- Closes a greased worm gear housing and holds the upper bearing of its upright spindle.
- Datum: the housing's top face and the spindle's axis, z up.
- Housing: bore 88 mm, top face x ±47.8 and y ±50 under the lid, less the corner beyond x 26.7 and y -42, where a servo's top lies at z -1; M5 screws pass down at (±22, ±44).
- Bearing 20 × 42 × 12, from z -12 to 0. Its preload presses the outer ring down; the wheel adds up to 1.1 kN sideways.
- Worm wheel below: rim up to z -15; above it the hub narrows from 33 to 27 mm, up to z -12.1.
- Spindle nut: 32 mm across, up to z 6.
- A cap turns with the spindle above: skirt bore 50 mm, lip at z 6, roof at z 9. Splash must not get past it.
- 1,200 pieces a year.

Everything hangs on the bearing being true to the housing's bore. So the lid has a spigot of 87.96 mm, 3 mm deep, and the bearing's seat is bored centred on it. That calls for milling from 6061 plate.

The seat sits in a boss of 52 mm, which leaves a 5 mm wall round the bearing. Its floor is a ledge 2 mm thick that takes the preload. The ledge ends at z -14, 1 mm above the turning rim, and its 36 mm opening clears the hub by 2.5 mm. Since the preload pushes down, it seats the lid instead of lifting it.

The plate itself is 5 mm thick. A collar of 48 mm rises 3 mm above it, inside the cap's skirt. Skirt, roof and lip all stay 1 mm away, so splash would have to climb over the collar, and nothing rubs.

The part in CadQuery (millimetres):

```python
"""Gear lid. The housing's top face lies at z = 279 here, not at 0; the spindle's axis is x = y = 0."""

import cadquery as cq

CLEAR = {3: 3.4, 4: 4.5, 5: 5.5, 6: 6.6, 8: 9}  # clearance holes
BORE_FIT = 0.02
LEAD_IN = 0.4
BOX_TOP = 279
BOX_X = (-47.8, 68)
BOX_Y = 50
BOX_R = 22
BOX_ROOM = 88
BOX_SCREWS = [(x, y) for x in (-22, 22) for y in (-44, 44)]
LID_T, LID_SPIGOT, LID_BOSS, LID_HOLE, LID_LEDGE = 5, 3, 52, 36, 2
LID_PILOT, LID_WAY, LID_COLLAR, LID_COLLAR_TOP = BOX_ROOM - 0.04, 43, 48, 287
TOP_BEARING = (20, 42, 12)
TOP_SEAT = TOP_BEARING[1] - BORE_FIT
TOP_Z = 267


def seat(d, depth):
    """A bored seat below z = 0, with its lead-in."""
    return (
        cq.Workplane("XZ")
        .polyline([(0, 0), (d / 2 + LEAD_IN, 0), (d / 2, -LEAD_IN), (d / 2, -depth), (0, -depth)])
        .close()
        .revolve(360, (0, 0, 0), (0, 1, 0))
    )


TOP_TOP = TOP_Z + TOP_BEARING[2]
BOSS_H = BOX_TOP - TOP_Z + LID_LEDGE


def disc(d, z, height):
    """A round about the spindle's axis, from z up, or down if the height is negative."""
    return cq.Workplane("XY", origin=(0, 0, z)).circle(d / 2).extrude(height)


plate = (
    cq.Workplane("XY", origin=(0, 0, BOX_TOP))
    .rect(-2 * BOX_X[0], 2 * BOX_Y)
    .extrude(LID_T)
    .edges("|Z and >X and >Y")
    .fillet(BOX_R + 8)
    .edges("|Z and (<X or <Y)")
    .fillet(BOX_R)
)

screws = (
    cq.Workplane("XY", origin=(0, 0, BOX_TOP))
    .pushPoints(BOX_SCREWS)
    .circle(CLEAR[5] / 2)
    .extrude(LID_T)
)

lid = (
    plate
    .union(disc(LID_PILOT, BOX_TOP, -LID_SPIGOT))
    .union(disc(LID_BOSS, BOX_TOP, -BOSS_H))
    .union(disc(LID_COLLAR, BOX_TOP, LID_COLLAR_TOP - BOX_TOP))
    .cut(disc(LID_HOLE, BOX_TOP, -BOSS_H))
    .cut(screws)
    .cut(disc(LID_WAY, TOP_TOP, LID_COLLAR_TOP - TOP_TOP))
    .cut(seat(TOP_SEAT, TOP_BEARING[2]).translate((0, 0, TOP_TOP)))
)

result = lid
```
